Two of these stiffen a guitar's soundboard lengthwise, one each side of the centre line, so 800 a year are needed. Distances run along the brace from its tail end.

- Overall length 385.7 mm, glued to the flat underside of the top.
- Tail end: the last 7 mm lies in a gap 3 mm high between the top and a block.
- Far end: the last 6.5 mm lies in a notch 3 mm deep in a cross brace.
- A bridge plate 58 mm wide and 3 mm thick lies between brace and top, centred at 147.4 mm and crossed at 8 degrees.
- The soundhole's edge comes within 10.3 mm of the brace's centre line.
- The strings tip the bridge, which puts up to 6.3 N·m into each brace at 165 mm, for good.
- Added weight dulls the sound.

Stiffness for little weight calls for spruce with the grain along the brace, routed to shape. Height does the most for stiffness, so the section is tall and narrow, 7 x 16 mm. That also keeps it 6.8 mm clear of the soundhole.

A notch 63 mm long and 3 mm deep passes over the bridge plate; the extra length allows for the slant. The tipping load enters there. Taken as a beam held at its ends, the brace sees 57% of 6.3 N·m, or 3.6 N·m. On the remaining 7 x 13 mm that gives 18 MPa. A brace 10 mm high would have 7 mm left and reach 63 MPa, about what clear spruce can bear.

Over the last 60 mm each end is scooped down to 3 mm and runs level for 12 mm, so both tips lie flat in their seats. At 20 mm from the tip 3.3 mm is left, at 25 MPa.

The model, in FreeCAD:

```python
"""V brace. Notched over the bridge plate.

x = 0 is at mid-length, with the tail end toward -x; the glue face lies down, on z = 0.
"""

import math
import FreeCAD as App
import Part
from FreeCAD import Vector

BRACE_W = 7
BRACE_END = 3
BRACE_TAPER = 60
V_FROM = (17, 13)
V_TO = (70.5, 395)
V_H = 16
PLATE_L = 58
PLATE_T = 3
PLATE_Y = 159
V_L = math.dist(V_FROM, V_TO)


def brace_notch(x, long, deep):
    """With room for the slant of the V and for the cutter's corners."""
    length = long + 5
    block = Part.makeBox(
        length, 2 * BRACE_W, 2 * deep, Vector(x - length / 2, -BRACE_W, -deep)
    )
    across = [e for e in block.Edges if abs(e.tangentAt(e.FirstParameter).y) > 0.9]
    return block.makeFillet(1.7, across)


tip, level, full = (V_L / 2 - back for back in (0, BRACE_TAPER / 5, BRACE_TAPER))

# The scoop leaves the level end tangentially and rises to full height
run, rise = level - full, V_H - BRACE_END
radius = (run**2 + rise**2) / (2 * rise)
half_sweep = math.atan2(rise, run)

y = -BRACE_W / 2
scoop_start = Vector(level, y, BRACE_END)
scoop_mid = Vector(
    level - radius * math.sin(half_sweep),
    y,
    BRACE_END + radius * (1 - math.cos(half_sweep)),
)
scoop_end = Vector(full, y, V_H)

outline = Part.Wire(
    Part.makePolygon(
        [
            scoop_end,
            Vector(0, y, V_H),
            Vector(0, y, 0),
            Vector(tip, y, 0),
            Vector(tip, y, BRACE_END),
            scoop_start,
        ]
    ).Edges
    + [Part.Arc(scoop_start, scoop_mid, scoop_end).toShape()]
)
half = Part.Face(outline).extrude(Vector(0, BRACE_W, 0))
bar = half.fuse(half.mirror(Vector(0, 0, 0), Vector(1, 0, 0))).removeSplitter()

notch_x = V_L * ((PLATE_Y - V_FROM[1]) / (V_TO[1] - V_FROM[1]) - 0.5)
result = bar.cut(brace_notch(notch_x, PLATE_L, PLATE_T))
Part.show(result)
```
